- Holds 20 L of pesticide under a drone and carries its battery and pump.
- Datum: the craft's centre at ground level; y backward, z up.
- Rests on four 14 mm wide shelves, top at z = 266, with M5 screws from below at (±151, ±62).
- Battery plate: M5 screws at (±50, -124) and (±50, 170), z = 300. The pack, 192 mm wide over its handles, slides out backward.
- Pump plate: M5 screws from below at (±44, 0) and (±44, 116), z = 124.
- Filler: 104.7 mm hole centred at (0, -252, 319), tilted 8° forward.
- Outlet at (0, -88) and float switch at (0, -30): 22 mm holes underneath.
- Legs: at y = ±62, inner faces at x = ±172 where z = 284, spreading downward at 20° from upright. The shelves' flanges, 44 mm wide, reach in to x = ±168.7 at z = 266, and a brace between each side's two shelves to x = ±168.4 at z = 235. Otherwise room for y = -350 to 300, z = 110 to 335.
- Full thrust doubles all weights when the tank is full, and makes them 3.6 times as great when it is empty; the pack weighs 7.2 kg.
- 1,000 a year.

A closed shape with a bay on top and recesses for the shelves can't come off a mould core. Rotational moulding makes it in one piece without seams, and 1,000 a year suits its simple moulds. HDPE resists farm chemicals.

The wall is 3 mm. A bay 206 mm wide lets the pack slide out to the rear, and three raised ribs under the battery plate stiffen its floor. Four recesses let the tank sit down on its shelves. With the pack, 20 kg of liquid and nearly 3 kg of tank, pump and fittings each takes about 30 × 9.81 × 2 / 4 = 147 N in compression, so the screws don't carry the weight.

The M5 inserts go into closed pockets, where the wall runs round each one and no screw opens a leak. An 8 mm deep sump surrounds the outlet, so the pump draws no air until the tank is nearly empty.

By a slice estimate it holds about 20 L to the brim, with hardly any air space. The first mouldings must be filled and measured.

The part in CadQuery (millimetres):

```python
"""Tank."""

import math
import cadquery as cq

LEG_Y = 62
SHELF_Z = 266
TANK_ROUND, TANK_WALL, BELT_Z, TANK_TOP, TANK_BOTTOM = 12, 3, 284, 327, 128
NECK_TILT, BROW_Y, NECK_Y = 8, -195, -250
SHOULDER = ((156, -144, BELT_Z), (36, -314, BELT_Z), (96, BROW_Y, TANK_TOP - TANK_ROUND))  # corners of the facet beside the filler
BAY_FLOOR, BAY_HALF, BAY_FRONT, BAY_OPEN = 296, 103, -142, 118
PAD_H, PAD_YS = 4, (-124, 20, 170)
PLATE_Z = BAY_FLOOR + PAD_H
PLATE_SCREWS = [(x, y) for y in (PAD_YS[0], PAD_YS[-1]) for x in (-50, 50)]
FLUTE_X, FLUTE_HALF, TANK_SCREW_X = 136, 20, 151
SUMP_Y, SUMP_D, SUMP_DEPTH, OUTLET_HOLE = -88, 50, 8, 22
FLOAT_AT = (0, -30)
RIM_DIMPLES = ((130, -69), (-130, -69))
DASHES, DASH_LENGTH, DASH_R, DASH_DEPTH = ((38, 32), (54, 21), (76, 11), (40, 7), (116, 15), (130, 5)), 22, 8, 1.2  # along and up the front shoulders
PUMP_SCREWS = [(x, y) for y in (0, 116) for x in (-44, 44)]
INSERT_D, INSERT_LENGTH = 6, 10
NECK_HOLE = 104.7


def tan(degrees):
    return math.tan(math.radians(degrees))


CORNERS = ((1, 1), (-1, 1), (-1, -1), (1, -1))  # signs of x and y
NECK = (
    cq.Location((0, NECK_Y, TANK_TOP - TANK_ROUND - (BROW_Y - NECK_Y) * tan(NECK_TILT)))
    * cq.Location((0, 0, 0), (1, 0, 0), NECK_TILT)
    * cq.Location((0, 0, TANK_ROUND))
)
TANK_SCREWS = [(sx * TANK_SCREW_X, sy * LEG_Y) for sx, sy in CORNERS]


def drill(place, d, depth):
    """A drill with a pointed tip, going in along the z of its place."""
    r = d / 2
    bit = (
        cq.Workplane("XZ")
        .polyline([(0, -0.3), (r, -0.3), (r, depth), (0, depth + r * tan(31))])
        .close()
        .revolve(360, (0, 0, 0), (0, 1, 0))
    )
    return cq.Workplane(obj=bit.val().moved(place))


def both_sides(half):
    """A closed outline from its half on +x."""
    return [*half, *[(-x, y) for x, y in reversed(half) if x]]


def inset(corners, by):
    """An anticlockwise polygon with every side moved inward."""
    points, moved = [cq.Vector(x, y, 0) for x, y in corners], []
    for before, corner, after in zip(points[-1:] + points, points, points[1:] + points[:1]):
        a, b = (cq.Vector(-side.y, side.x, 0).normalized() for side in (corner - before, after - corner))
        moved.append((corner + (a + b) * (by / (1 + a.dot(b)))).toTuple()[:2])
    return moved


def outline(corners, radius, z):
    wire = cq.Wire.makePolygon([cq.Vector(x, y, z) for x, y in corners], close=True)
    face = cq.Face.makeFromWires(wire)
    return face.fillet2D(radius, face.Vertices()).outerWire()


def box_corners(x0, x1, y0, y1):
    return [(x0, y0), (x1, y0), (x1, y1), (x0, y1)]


def tapered(corners, radius, z0, z1, draft):
    """A prism from z0 to z1 whose sides lean inward by the draft."""
    lean = abs(z1 - z0) * tan(draft)
    sections = [outline(corners, radius, z0), outline(inset(corners, lean), radius, z1)]
    return cq.Workplane(obj=cq.Solid.makeLoft(sections, True))


def pin(places, d, z0, z1, draft):
    """Round bosses, d across at z0 and narrowing toward z1."""
    height, along = abs(z1 - z0), cq.Vector(0, 0, 1 if z1 > z0 else -1)
    return cq.Workplane().newObject(
        [cq.Solid.makeCone(d / 2, d / 2 - height * tan(draft), height, cq.Vector(x, y, z0), along) for x, y in places]
    )


def carve(body, tool, radius):
    """Cut the tool out of the body and round the edges where their skins met."""
    old = cq.Compound.makeCompound(body.edges().vals() + tool.edges().vals())
    return (
        body.cut(tool)
        .edges()
        .filter(lambda e: old.distance(cq.Vertex.makeVertex(*e.positionAt(0.5).toTuple())) > 1e-3)
        .fillet(radius)
    )


def tank_corners():
    """The corners of the tank's facets, before they are rounded outward."""
    top, chine, keel = TANK_TOP - TANK_ROUND, 176, TANK_BOTTOM + TANK_ROUND
    half = [*SHOULDER, (156, 90, BELT_Z), (72, 254, BELT_Z), (34, -309, top - (BROW_Y + 309) * tan(NECK_TILT)), (141, -124, top), (141, 86, top), (62, 240, top),
            (92, -166, chine), (150, -84, chine), (150, 88, chine), (70, 248, chine), (60, -118, keel), (60, 150, keel)]
    return [(side * x, y, z) for x, y, z in half for side in (1, -1)]


def convex(corners):
    """The convex solid that spans the corners."""
    points, facets = [cq.Vector(*at) for at in corners], {}
    for i, a in enumerate(points):
        for j, b in enumerate(points[:i]):
            for c in points[:j]:
                normal = (b - a).cross(c - a)
                if normal.Length < 1e-6:
                    continue
                normal = normal.normalized()
                heights = [(p - a).dot(normal) for p in points]
                if max(heights) < 1e-6 or min(heights) > -1e-6:
                    facets[tuple(k for k, h in enumerate(heights) if abs(h) < 1e-6)] = normal
    faces = []
    for members, normal in facets.items():
        ring = [points[k] for k in members]
        middle = sum(ring, cq.Vector(0, 0, 0)) * (1 / len(ring))
        u = (ring[0] - middle).normalized()
        v = normal.cross(u)
        ring.sort(key=lambda p: math.atan2((p - middle).dot(v), (p - middle).dot(u)))
        faces.append(cq.Face.makeFromWires(cq.Wire.makePolygon(ring, close=True)))
    return cq.Solid.makeSolid(cq.Shell.makeShell(faces))


def rounded(solid, radius):
    """The solid grown outward by the radius, with round edges."""
    shells = solid.shell([], radius).Shells()
    return cq.Workplane(obj=cq.Solid.makeSolid(max(shells, key=lambda s: s.Area())))


def shoulder_dashes(wall):
    """Shallow dents along the two facets beside the filler."""
    corner, nose, brow = (cq.Vector(*at) for at in SHOULDER)
    facet = cq.Plane(origin=corner, xDir=nose - corner, normal=(brow - corner).cross(nose - corner))
    end, r = DASH_LENGTH / 2, DASH_R + wall
    slant = r * math.sqrt(0.5)
    dash = (
        cq.Workplane()
        .moveTo(-end - r, 0)
        .threePointArc((-end - slant, slant), (-end, r))
        .lineTo(end, r)
        .threePointArc((end + slant, slant), (end + r, 0))
        .close()
        .revolve(360, (0, 0, 0), (1, 0, 0))
        .val()
    )
    dashes = cq.Workplane().newObject(
        [dash.moved(facet.location * cq.Location((along, -up, TANK_ROUND + DASH_R - DASH_DEPTH))) for along, up in DASHES]
    )
    return cq.Workplane().union(dashes).mirror("YZ", union=True)


def tank_body(wall=0):
    """The tank's outside or, with a wall, the room in it."""
    bay = both_sides([(80, BAY_FRONT), (BAY_HALF, BAY_FRONT + 14), (BAY_HALF, BAY_OPEN), (200, BAY_OPEN + 30), (200, 280)])
    hollows = tapered(inset(bay, -wall * 0.84), 12, BAY_FLOOR - wall, TANK_TOP + 10, -10).edges("<Z").fillet(5 + wall)
    for y in PAD_YS:  # ribs under the battery plate
        hollows = hollows.cut(tapered(inset(box_corners(-72, 72, y - 14, y + 14), wall * 0.4), 8, BAY_FLOOR - wall, PLATE_Z - wall, 45))

    flutes = cq.Workplane()
    for sx, sy in CORNERS:
        corners = box_corners(*sorted((sx * FLUTE_X, sx * 200)), sy * LEG_Y - FLUTE_HALF, sy * LEG_Y + FLUTE_HALF)
        flutes = flutes.union(tapered(inset(corners, -wall), 6 + wall, SHELF_Z + wall, TANK_BOTTOM, -2))
    flutes = flutes.edges(">Z").fillet(1 + wall)

    skin = 0.9 * wall
    pockets = cq.Workplane()  # the wall closes round each insert
    for places, z, inward in ((PLATE_SCREWS, PLATE_Z, -1), (TANK_SCREWS, SHELF_Z, 1), (PUMP_SCREWS, TANK_BOTTOM - PAD_H, 1)):
        pockets = pockets.union(
            cq.Workplane(origin=(0, 0, z - inward * skin))
            .pushPoints(places)
            .circle(INSERT_D / 2 + skin)
            .extrude(inward * (INSERT_LENGTH + 2 * skin))
        )
    if wall:
        pockets = pockets.edges("%CIRCLE").fillet(skin)

    tank = rounded(convex(tank_corners()), TANK_ROUND - wall)
    tank = carve(tank, flutes, 5 - wall)
    tank = carve(tank, hollows, 1.8)
    tank = tank.union(pin([(0, SUMP_Y)], SUMP_D + 2 * (SUMP_DEPTH + 2) * tan(30) - 1.15 * wall, TANK_BOTTOM + 2 + wall, TANK_BOTTOM - SUMP_DEPTH + wall, 30))
    tank = tank.union(pin(PUMP_SCREWS, 30 - 0.83 * wall, TANK_BOTTOM + wall + 1, TANK_BOTTOM - PAD_H + wall, 45))
    tank = carve(tank, pockets, wall / 2) if wall else tank.cut(pockets)
    for x, y in RIM_DIMPLES:
        tank = tank.cut(cq.Workplane("XZ", origin=(x, y, TANK_TOP + 4.5)).sphere(6 + wall))
    return tank.cut(shoulder_dashes(wall))


TANK_HOLES = [(cq.Location((0, SUMP_Y, TANK_BOTTOM - SUMP_DEPTH)), OUTLET_HOLE, 6), (cq.Location((*FLOAT_AT, TANK_BOTTOM)), OUTLET_HOLE, 6),
              (NECK * cq.Location((0, 0, 0), (1, 0, 0), 180), NECK_HOLE, 4)]

tank = tank_body().cut(tank_body(TANK_WALL))
for place, d, depth in TANK_HOLES:
    tank = tank.cut(drill(place, d, depth))

result = tank
```
